A centrifuge's lid is held shut by a steel striker, 3 mm thick and 14 mm wide, that hangs from the lid and is caught by a hook moving across its thickness. Wanted is the piece that joins this striker to the lid, 2,000 times a year. The striker ends at the top in a tenon 3 x 8 mm and 2.7 mm high, to be welded in. The lid offers two M4 threads, 9 mm either side of the striker's middle in the direction of the hook's travel, with 8 mm shim rings between. A pull at the lid's handle puts 55 N on the striker, and its place along the hook's travel must be adjustable by about half a millimetre each way.

With the striker midway between the screws, a pull loads both alike and does not pry on either. That makes the piece a plain flat plate, 30 x 15 mm, laser-cut from 3 mm S235, which welds readily and is zinc plated afterwards.

The tenon goes into a slot of 3.2 x 8.2 mm. It ends 0.3 mm below the upper face, which leaves room for the weld without a bead that would lift the plate off its shims.

The slot is also the weakest place. Between screws 18 mm apart, 55 N bends the plate with 55 x 18 / 4 = 248 N mm. The 6.8 mm of width left beside the slot has a section modulus of 10.2 mm³, so the stress is 24 MPa, far below yield.

The screw holes are slots of 5.5 x 4.5 mm, long in the direction of the hook's travel. They let the striker shift 0.75 mm either way before the screws are tightened.

CAD program (CadQuery, mm):

```python
"""Striker foot, drawn in its place in the centrifuge.

The origin is on the rotor's axis at bench level, with z up and x along the hook's travel.
The striker's middle is at x = 0, y = LOCK_Y.
"""

import cadquery as cq

LINER = 213
LOCK_Y = -142
STRIKER, STRIKER_W, TENON_W, STRIKER_SCREWS = 3, 14, 8, [(-9, LOCK_Y), (9, LOCK_Y)]
SHIM, SHIMS = 0.5, 2  # none to four under each screw set the lock's height, with the lid open
STRIKER_FOOT = LINER - SHIMS * SHIM - STRIKER

foot = (
    cq.Workplane("XY", origin=(0, 0, STRIKER_FOOT))
    .moveTo(0, LOCK_Y)
    .rect(30, STRIKER_W + 1)
    .extrude(STRIKER)
    .edges("|Z")
    .fillet(2)
)
tenon = (
    cq.Workplane("XY", origin=(0, 0, STRIKER_FOOT))
    .moveTo(0, LOCK_Y)
    .rect(STRIKER + 0.2, TENON_W + 0.2)
    .extrude(STRIKER)
)
slots = (
    cq.Workplane("XY", origin=(0, 0, STRIKER_FOOT))
    .pushPoints(STRIKER_SCREWS)
    .slot2D(5.5, 4.5)
    .extrude(STRIKER)
)

result = foot.cut(tenon).cut(slots)
```
